Please draw the fixed floor plate on which a survey boat's echo sounder is mounted. The sounder comes on a removable plate, which lies flat on yours. It needs four M4 threads from above, at (230, ±55) and (493, ±16).

x is aft from the bow, y from the centre line, in mm. In front is a 3 mm wall from x 218 to 221, with slots 16.2 x 2.2 at y ±30. At the sides are 3 mm panels with inner faces at y ±92 and slots of the same size at x 345 and 485. Cross members carry the plate from below at x 320 and 420. The next floor plate starts at x 504. Allow 115 N, spread over the plate. Damp air, sometimes salty. 200 a year, and every gram counts.

Slots 2.2 mm high call for 2 mm sheet. I take 5052 aluminium, which stands damp salt air well once anodised, and cut it by laser; it needs no bends.

The plate is 140 mm wide, with two ears on each side, 24 mm wide, that reach the side panels. A tab 16 mm wide on each ear enters its slot, and two more enter the front wall, so six tabs place the plate before it is glued.

Two windows of 98 x 112 mm take out about 117 g. They leave 14 mm strips along the sides and between them, enough for a spread load on a plate held at both sides and from below.

In 2 mm an M4 thread would have fewer than three turns. The four holes are therefore 5.4 mm, for pressed-in nuts, and are drilled because those nuts need a closer hole than the laser gives.

The model, in CadQuery:

```python
"""Sounder tray."""

import cadquery as cq

SIDES = (-1, 1)  # port, starboard
TUB_X = (221, 848)
TUB_Y = 92
PANEL = 3
SHEET = 2
TAB_WIDE = 16
EAR = 24
NOSE_TAB_Y = 30
SOUNDER_TRAY_X = (TUB_X[0], 503)
KEEPERS, SLED_SCREWS = ([(x, side * y) for side in SIDES] for x, y in ((230, 55), (493, 16)))
SOUNDER_X = 359
SOUNDER = (240, 150, 50)
CLINCH_HOLE = {4: 5.4, 5: 6.4}
EARS = {"sounder": (345, 485)}


def rounded_plates(points, length, width, radius):
    return (
        cq.Workplane("XY")
        .pushPoints(points)
        .rect(length, width)
        .extrude(SHEET)
        .edges("|Z")
        .fillet(radius)
    )


def floor_plate(ends, half, ears):
    """A floor plate in plan, with ears that reach the girders and tabs that enter them."""
    places = [(x, 0) for x in ears]
    plate = cq.Workplane("XY").center(sum(ends) / 2, 0).rect(ends[1] - ends[0], 2 * half).extrude(SHEET)
    ear_plates = cq.Workplane("XY").pushPoints(places).rect(EAR, 2 * TUB_Y).extrude(SHEET)
    tabs = rounded_plates(places, TAB_WIDE, 2 * (TUB_Y + PANEL), 1)
    return plate.union(ear_plates).union(tabs)


def lightening():
    return rounded_plates([(SOUNDER_X + end * 56, 0) for end in SIDES], 98, 112, 10)


nose_tabs = rounded_plates([(TUB_X[0], side * NOSE_TAB_Y) for side in SIDES], 2 * PANEL, TAB_WIDE, 1)
holes = (
    cq.Workplane("XY")
    .pushPoints([*KEEPERS, *SLED_SCREWS])
    .circle(CLINCH_HOLE[4] / 2)
    .extrude(SHEET)
)

tray = (
    floor_plate(SOUNDER_TRAY_X, SOUNDER[1] / 2 - 5, EARS["sounder"])
    .union(nose_tabs)
    .cut(lightening())
    .cut(holes)
)

result = tray
```
